A drone motor's lower bearing and shaft end need closing off against chemical spray and dust from below. The cover lies in a round recess 39.2 mm across, against a face 3 mm above the arm on which the motor stands, where three M2.5 threads wait on a 33.2 mm circle at 120 degrees; the screws' heads are 4.7 mm wide and 1.4 mm high. The shaft turns with its end 4 mm above the arm, nothing may touch the arm, the cover bears no load beyond its screws, and 40,000 are made a year.

The recess is 3 mm deep and the heads take 1.4 mm, so the cover can be at most 1.6 mm thick. A flat disc of 1 mm leaves the heads 0.6 mm inside the arm's face and stays 1 mm from the turning shaft.

I use 5052-H32 sheet, which resists corrosion well, and anodise it. One stroke of a compound die cuts the outline and the holes together, so their position doesn't depend on a second operation. The disc is 39 mm across, 0.1 mm clear all round. Its three holes are 2.7 mm, which leaves 1.55 mm of metal to the edge. There are no bends or ribs, because the whole rim of the bearing tube supports it.

The part in build123d (millimetres):

```python
"""Bottom cover. Z = 0 is its lower face, 2 mm above the arm."""

from math import cos, radians, sin
from build123d import *

UP = (Align.CENTER, Align.CENTER, Align.MIN)
CLEAR = {2: 2.4, 2.5: 2.7, 3: 3.4, 4: 4.3}  # clearance holes, by thread
COVER_D = 39
COVER_T = 1
COVER_PCD = 33.2
COVER_ANGLES = (45, 165, 285)
COVER_THREAD = 2.5


def polar(r, angle, z=0):
    return Vector(r * cos(radians(angle)), r * sin(radians(angle)), z)


with BuildPart() as cover:
    Cylinder(COVER_D / 2, COVER_T, align=UP)
    with Locations([polar(COVER_PCD / 2, a) for a in COVER_ANGLES]):
        Hole(CLEAR[COVER_THREAD] / 2)

result = cover.part
```
